Design the fitting inside a drone boom's rear end that holds a lift motor's cap and the tail. Positions are from the motor's axis, and heights from the boom's underside. The boom is 69 mm wide and 49 mm high outside, with a bonded shell 0.72 mm thick. It is widest at height 27.7, and its sides lean in by 3° above and below; its long corners have a radius of 7 mm. Its end is round about the motor's axis. Below height 27.7 the shell stops 28 mm behind that axis; above, it stops 66 mm forward of it, where the cap begins.

The cap has an inside radius of 33 mm, its roof's underside at height 48, and four M3 side screws at height 37, 5 and 49 mm forward. Its wall is 2 mm thick, reaches down to height 28 and 66 mm forward, and has a notch 38 mm wide at the rear, up to the roof, for the tail. A controller plate's M3 screw comes down on the centreline 106 mm forward. The tail's round socket, 29 mm across, enters from behind at height 23 and is held over 37 mm.

Four 4 mm carbon rods lie about 30 mm either side, at heights 4 and 45. The lower ones start 4 mm forward and the upper ones 70 mm. The motor lifts with 125 N; the tail bends the socket with 17 N m. It works outdoors, and we need 80 a year.

The fitting joins a round socket, a D-shaped cap and four rods inside a tapering shell. Sintered PA12 makes that in one piece without tooling, which suits 80 a year.

Its body follows the shell's inside with a 1.3 mm wall and runs 113 mm forward, which takes in the plate's screw. A raised seat of 32.8 mm radius fits the cap with 0.2 mm to spare. Bosses 9 mm across hold the threaded inserts.

The tail's moment governs the rear. Over a 37 mm bore, 17 N m becomes a couple of about 0.7 kN. The bore is 29.2 mm in a 36 mm housing, so its wall is 3.4 mm. A 3 mm bulkhead at the front of the housing passes the couple to the side walls and to the lower rods, which begin there. The rods lie in notches open to the corners, so they can be bonded along their length. Two 3 mm holes low at the rear drain water.

The part in build123d (millimetres):

```python
"""Rear mount. The motor's axis is at x = y = 0, y points forward, and the boom's underside is at z = 112."""

import math
from functools import cache
from build123d import *

SEAM = 0.3  # gap at the edge of a cover
CLOTH = 0.3
RESIN = 0.02
BOOM_WIDTH, BOOM_TOP, BOOM_SEAM, BOOM_LOW, BOOM_R, BOOM_DRAFT, BOOM_FACE = 69, 161, 139.7, 112, 7, 3, 0.4
BOOM_DEPTHS = {"face": (0, BOOM_FACE), "ply": (BOOM_FACE + RESIN, BOOM_FACE + RESIN + CLOTH)}  # where the shell's outer face and its ply begin and end, under the outside
BOOM_INSIDE = 0.8
MOUNT_WALL = 1.3
MOUNT_END = 113
LONGERON_D, LONGERON_NOTCH = 4, 4.3
LONGERONS = {"Upper longeron": (BOOM_TOP, 70, 70), "Lower longeron": (BOOM_LOW, 240, 4)}  # their face, and how far from the front and the rear motor they end
FRONT_BELLY = [(0, 130), (64, 122), (150, 115), (240, BOOM_LOW), (300, BOOM_LOW)]
CAP_R = 35
CAP_REACH = 66
CAP_TOP = 163
CAP_LOW = 140
CAP_ROOF = 3
CAP_WALL = 2
CAP_SCREW_Y = 49
CAP_SCREW_Z = 149
CAP_NOTCH = 38
PLATE_Y = 173
PLATE_SCREW = 67
TUBE_Z = 135
SOCKET_D = 29
X, Y, Z = Vector(1, 0, 0), Vector(0, 1, 0), Vector(0, 0, 1)


def steps(a, b, n):
    return [a + (b - a) * k / n for k in range(n + 1)]


def faired(rows, at):
    """A row of a table, on curves that pass through the given ones and never overshoot them."""
    k = max(i for i in range(len(rows) - 1) if i == 0 or rows[i][0] <= at)
    h, out = rows[k + 1][0] - rows[k][0], []
    t = (at - rows[k][0]) / h
    for c in range(1, len(rows[0])):
        before, here, after = [(rows[i + 1][c] - rows[i][c]) / (rows[i + 1][0] - rows[i][0]) for i in (max(k - 1, 0), k, min(k + 1, len(rows) - 2))]
        p, q = [2 * here * r / (here + r) if here * r > 0 else 0 for r in (before, after)]
        out.append((1 + 2 * t) * (1 - t) ** 2 * rows[k][c] + t * (1 - t) ** 2 * h * p + t * t * (3 - 2 * t) * rows[k + 1][c] + t * t * (t - 1) * h * q)
    return out


def facing(at, z, x=None):
    return Location(Plane(origin=at, x_dir=x, z_dir=z))


def point(place, *at):
    return (place * Pos(*at)).position


def way(place, *along):
    return point(place, *along) - place.position


def flip(place):
    """The place mirrored in x = 0, the boom's middle."""
    over = lambda v: Vector(-v.X, v.Y, v.Z)
    return facing(over(place.position), over(way(place, 0, 0, 1)), -over(way(place, 1, 0, 0)))


def rod(at, along, d, length):
    return Solid.make_cylinder(d / 2, length, Plane(origin=at, z_dir=along))


def sunk(place, d, depth, start=0):
    """A round body that runs down a place's z axis."""
    return rod(point(place, 0, 0, -start), way(place, 0, 0, -1), d, depth - start)


def brick(x0, x1, y0, y1, z0, z1):
    return Solid.make_box(x1 - x0, y1 - y0, z1 - z0, Plane((x0, y0, z0)))


def rounded(width, length, r):
    face = Face.make_rect(width, length)
    return face.fillet_2d(r, face.vertices()) if r else face


def slab(place, width, length, r, z0, z1):
    return place * Pos(0, 0, z0) * Solid.extrude(rounded(width, length, r), Z * (z1 - z0))


def cut(*tools):
    """Takes these from the piece that is being built."""
    for tool in tools:
        add(tool, mode=Mode.SUBTRACT)


def insert_hole(place, d, depth):
    return sunk(place, d + 1, depth, -0.5)


def closed(*chains):
    """One outline from chains of edges and single points, with straight lines across the gaps."""
    ends = [(c[0] @ 0, c[-1] @ 1) if isinstance(c, list) else (Vector(c), Vector(c)) for c in chains]
    edges = []
    for chain, (_, last), (first, _) in zip(chains, ends, ends[1:] + ends[:1]):
        edges += chain if isinstance(chain, list) else []
        if (first - last).length > 1e-5:
            edges.append(Edge.make_line(last, first))
    return Wire(edges)


def across(y):
    """A bulkhead's plane: x across, y up, z rearward."""
    return facing((0, y, 0), -Y, X)


def boom_side(z, inset=0):
    return BOOM_WIDTH / 2 - inset - abs(z - BOOM_SEAM) * math.tan(math.radians(BOOM_DRAFT))


def boom_section(y, levels, inset=0, beyond=0):
    """From the seam to the floor, the roof or both; one half alone may run on beyond the seam."""
    outward = lambda z: math.copysign(1, z - BOOM_SEAM)
    flats = [z - inset * outward(z) for z in levels]
    rim = (boom_side(BOOM_SEAM, inset) + beyond * math.tan(math.radians(BOOM_DRAFT)), BOOM_SEAM - beyond * outward(flats[0]))
    half = [(boom_side(z, inset), z) for z in flats]
    half.insert(1, rim)
    face = Face(Wire.make_polygon([(x, y, z) for x, z in half] + [(-x, y, z) for x, z in half[::-1]]))
    return face.fillet_2d(BOOM_R - inset, [v for v in face.vertices() if abs(v.Z - rim[1]) > 0.01])


def corner_centre(level):
    """Of the section's radius at the floor or the roof."""
    z = level - math.copysign(BOOM_R, level - BOOM_SEAM)
    return Vector(boom_side(z, BOOM_R), 0, z)


def longeron_at(name):
    level = LONGERONS[name][0]
    return corner_centre(level) + Vector(1, 0, math.copysign(1, level - BOOM_SEAM)).normalized() * (BOOM_R - BOOM_DEPTHS["ply"][1] - RESIN - LONGERON_D / 2)


def longeron_notches(y0, y1, names=LONGERONS):
    """Open toward the corners."""
    spots = [(longeron_at(name), math.copysign(3, LONGERONS[name][0] - BOOM_SEAM)) for name in names]
    return [slab(across(y1) * Pos(side * (at.X + 3), at.Z + out), LONGERON_NOTCH + 6, LONGERON_NOTCH + 6, LONGERON_NOTCH / 2, 0, y1 - y0) for at, out in spots for side in (-1, 1)]


def arm_body(rear, end, inset=0, roof=(BOOM_TOP,), beyond=0):
    """Round about the motor, and on toward +y."""
    section = lambda y: boom_section(y, (BOOM_LOW if rear else faired(FRONT_BELLY, y)[0], *roof), inset, beyond)
    nose = Solid.revolve((section(0) & brick(0, 50, -1, 1, 0, 300)).faces()[0], 180, Axis((0, 0, 0), -Z))
    return Solid.make_loft([section(y).outer_wire() for y in steps(0, end, 1 if rear else 8)]).fuse(nose)


def dee(r, reach, z0, z1):
    """The plan of a motor cap: round about the motor, square toward +y."""
    return Solid.extrude(Face(closed([Edge.make_three_point_arc((-r, 0, z0), (0, -r, z0), (r, 0, z0))], (r, reach, z0), (-r, reach, z0))), Z * (z1 - z0))


def cap_screws(rear):
    sides = [facing((side * CAP_R, y, CAP_SCREW_Z), X * side) for y in (CAP_SCREW_Y, 5)[:1 + rear] for side in (-1, 1)]
    return sides + [facing((0, -CAP_R, CAP_SCREW_Z), -Y)] * (not rear)


def make_motor_mount(rear):
    seat, names, roof = CAP_R - CAP_WALL - 0.2, list(LONGERONS)[:1 + rear], BOOM_TOP - BOOM_INSIDE
    starts, screw = {name: LONGERONS[name][1 + rear] - 0.5 for name in names}, Pos(0, PLATE_Y - PLATE_SCREW, roof)
    collar = dee(CAP_R + 2, CAP_REACH + 3, CAP_LOW - 3, CAP_TOP).cut(dee(seat - 2.2, CAP_REACH - 1, CAP_LOW - 4, CAP_TOP - CAP_ROOF - 2))
    bosses = [sunk(s, 9, 8) for s in cap_screws(rear)] + [sunk(screw, 9, 6)]
    bosses += [rod(sided(side, longeron_at(name)) + Y * (starts[name] - 1.5), Y, LONGERON_NOTCH + 3, MOUNT_END) for name in names for side in (-1, 1)]
    bosses += [brick(-CAP_R, CAP_R, 0.5, 3.5, BOOM_LOW, CAP_TOP)] * rear  # a bulkhead hands the tail's moment to the rods
    with BuildPart() as mount:
        add(arm_body(rear, MOUNT_END, BOOM_INSIDE))
        cut(arm_body(rear, MOUNT_END + 1, BOOM_INSIDE + MOUNT_WALL).cut(collar, *bosses))
        cut(dee(CAP_R + 1, CAP_REACH + SEAM, CAP_LOW - SEAM, CAP_TOP).cut(dee(seat, CAP_REACH + 1, CAP_LOW - 1, CAP_TOP - CAP_ROOF)))
        cut(dee(seat - 8, CAP_REACH - 5, CAP_TOP - CAP_ROOF - 5, CAP_TOP), slab(Pos(0, 54), 42, 88, 12, BOOM_LOW - 1, FRONT_BELLY[0][1] + 4))
        cut(*[sunk(s, 4, 9) for s in cap_screws(rear)], insert_hole(screw, 3, 7))
        if rear:
            add(rod((0, 2, TUBE_Z), -Y, CAP_NOTCH - 2, BOOM_WIDTH / 2 + 2.2))
            add(brick(-2, 2, -24, 2, BOOM_LOW + 1.5, TUBE_Z - 10))
            cut(rod((0, 4, TUBE_Z), -Y, SOCKET_D + 0.2, 46))
            cut(*[rod((x, 5, BOOM_LOW + 3.4), -Y, 3, 46) for x in (-7, 7)])  # drains
        for name in names:
            cut(*longeron_notches(starts[name], MOUNT_END + 1, [name]))
    return mount.part


@cache
def make_rear_mount():
    return make_motor_mount(True)


def sided(side, thing):
    """A place or a vector given for the +x side, on either side."""
    if isinstance(thing, Location):
        return thing if side > 0 else flip(thing)
    return Vector(side * Vector(thing).X, Vector(thing).Y, Vector(thing).Z)


result = make_rear_mount()
```
